An inflatable tube runs along the back of each digit of a rehabilitation glove, and this part holds it to the cloth between two joints. From the tube's axis at the part's middle: the cloth-side face is 9 mm below; the tube has a waist 8.6 mm across (8.7 at the inlet) and 6 long, then 10.6 mm lands, and its folds start 8.8 mm to each side. A hood closes over the tube from above. Its legs are 11.9 mm apart at the axis, widen by 1° a side, end 7.6 mm down and have windows 4.6 long and 1.9 high, centred 5.0 mm down. The tube pushes along its axis with up to 15 N and lifts the hood with up to 20 N. The cloth, 2 to 3.5 mm thick, flexes at both ends. We need 260,000 a year.

The push acts 9 mm above the cloth and tries to tip the seat. I sew it down in two rows, 11.6 mm apart, so 15 N x 9 / 11.6 puts about 12 N on a row. The hood hangs on the seat's lugs, so its lift of 20 N adds 10 N to each row: about 22 N on the worse one, or 5.5 N a hole. A single row in the middle would let it rock. Each row has four 1.3 mm holes, countersunk for the thread, in a flange that stays open to the needle.

The flange is worst loaded at the box's foot. The row pulls 2.8 mm out from there, so 22 N x 2.8 / (11.9 x 1.2² / 6) would bend it to about 22 MPa in a sharp corner. PP yields at about 30 MPa and this load returns with every bend of the digit, so the flange could crack there. That is why a 1 mm radius runs along the foot of both end walls. It ends about 1 mm short of the countersinks and cuts the row's arm to 1.86 mm, which leaves about 14 MPa at its edge.

Between the rows stands a hollow box 5.8 mm long, which leaves 0.1 mm at each end of the waist. Its two end walls are saddles of 8.8 mm bore, so the lands' rounded shoulders overlap them by 0.9 mm round the lower half and nothing squeezes the tube.

Lugs on the box's sides catch the hood's windows by 0.5 mm. They are flat underneath to hold and sloped above to let the legs ride over.

At this volume it is moulded in PP, with 1.2 mm walls and 1° draft, and fed at one of the ears on the sole's end. The mould's lower half has to reach up past the sole to form the lugs' undersides, and the box's own draft would lean the wrong way for it there: 1° over 3.2 mm is an undercut of 0.06 mm a side. So the sides below each lug lean inward by 1° toward the sole. They are set back by 0.04 mm at the lug and 0.15 mm at the sole, which leaves the wall its 1.2 mm.

CAD program (CadQuery, mm):

```python
"""Clip seat. The origin is on the tube's axis at the middle of its waist; y runs along the tube, z away from the cloth."""

import math
import cadquery as cq

DRAFT = 1
ROOT_R, FOOT_R = 0.3, 1  # inside corners of the box's well; the feet of its end walls, where the flanges bend
WAIST_L = 6
CLIP_L = 17
AXIS_H = 9  # from the seat's sole to the bellows' axis
SEAT_W, SEAT_WALL, SADDLE_D, SADDLE_DROP = 11.9, 1.2, 8.8, 0.6
COVER_GAP = 11.9
EAR_W, EAR_L = 15.5, 2.2
LUG_OUT = 0.6
LUG_L = 4
LUG_H = 1.4
LUG_Z = -5.8
RELIEF, RELIEF_L = 0.15, 4.4  # below each lug the side is set back so far at the sole, and so long, for the mould's lower half
STITCH_D, STITCH_PITCH, STITCH_COUNT, STITCH_EASE = 1.3, 2.6, 4, 0.25
STITCH_Y = 5.8  # from a clip's middle
END_PLAY = 0.1


def slope(length):
    """What a diameter gains by its draft."""
    return 2 * length * math.tan(math.radians(DRAFT))


SADDLE_Y = WAIST_L / 2 - END_PLAY
floor = -AXIS_H + SEAT_WALL
ear_y = EAR_L - CLIP_L / 2

sole = (
    cq.Sketch()
    .polygon([
        (-EAR_W / 2, -CLIP_L / 2),
        (EAR_W / 2, -CLIP_L / 2),
        (EAR_W / 2, ear_y),
        (SEAT_W / 2, ear_y),
        (SEAT_W / 2, CLIP_L / 2),
        (-SEAT_W / 2, CLIP_L / 2),
        (-SEAT_W / 2, ear_y),
        (-EAR_W / 2, ear_y),
        (-EAR_W / 2, -CLIP_L / 2),
    ])
    .vertices(">X or <X or >Y")
    .fillet(0.8)
)
box = (
    cq.Workplane("XY", origin=(0, 0, -AXIS_H))
    .rect(SEAT_W, 2 * SADDLE_Y + slope(AXIS_H / 2))
    .extrude(AXIS_H - SADDLE_DROP, taper=DRAFT)
)
tray = (
    cq.Workplane("XY", origin=(0, 0, -AXIS_H))
    .placeSketch(sole)
    .extrude(SEAT_WALL, taper=DRAFT)
    .union(box)
    .edges(cq.selectors.BoxSelector((-1, -STITCH_Y, floor - 0.1), (1, STITCH_Y, floor + 0.1)))
    .fillet(FOOT_R)
)

saddle = cq.Workplane("XZ").circle(SADDLE_D / 2).extrude(CLIP_L / 2, both=True)

well = (
    cq.Sketch()
    .rect(SEAT_W - 2 * SEAT_WALL - slope(AXIS_H), 2 * (SADDLE_Y - SEAT_WALL))
    .vertices()
    .fillet(2 * ROOT_R)
)
pit = (
    cq.Workplane("XY", origin=(0, 0, floor))
    .placeSketch(well)
    .extrude(2 * AXIS_H, taper=-DRAFT)
    .faces("<Z")
    .edges()
    .fillet(ROOT_R)
)

lug = (
    cq.Workplane("XZ")
    .polyline([
        (SEAT_W / 2 - 0.5, LUG_Z),
        (COVER_GAP / 2 + LUG_OUT, LUG_Z),
        (COVER_GAP / 2 + LUG_OUT, LUG_Z + 0.3),
        (SEAT_W / 2 - 0.5, LUG_Z + LUG_H + 0.7),
    ])
    .close()
    .extrude(LUG_L / 2, both=True)
)

relief = (
    cq.Workplane("XY", origin=(0, 0, -AXIS_H))
    .rarray(2 * (SEAT_W - RELIEF), 1, 2, 1)
    .rect(SEAT_W, RELIEF_L)
    .extrude(AXIS_H + LUG_Z, taper=DRAFT)
)

tray = tray.cut(saddle).cut(pit).union(lug).union(lug.mirror("YZ")).cut(relief)

result = (
    tray.copyWorkplane(cq.Workplane("XY", origin=(0, 0, floor)))
    .rarray(STITCH_PITCH, 2 * STITCH_Y, STITCH_COUNT, 2)
    .cskHole(STITCH_D, STITCH_D + 2 * STITCH_EASE, 82)
)
```
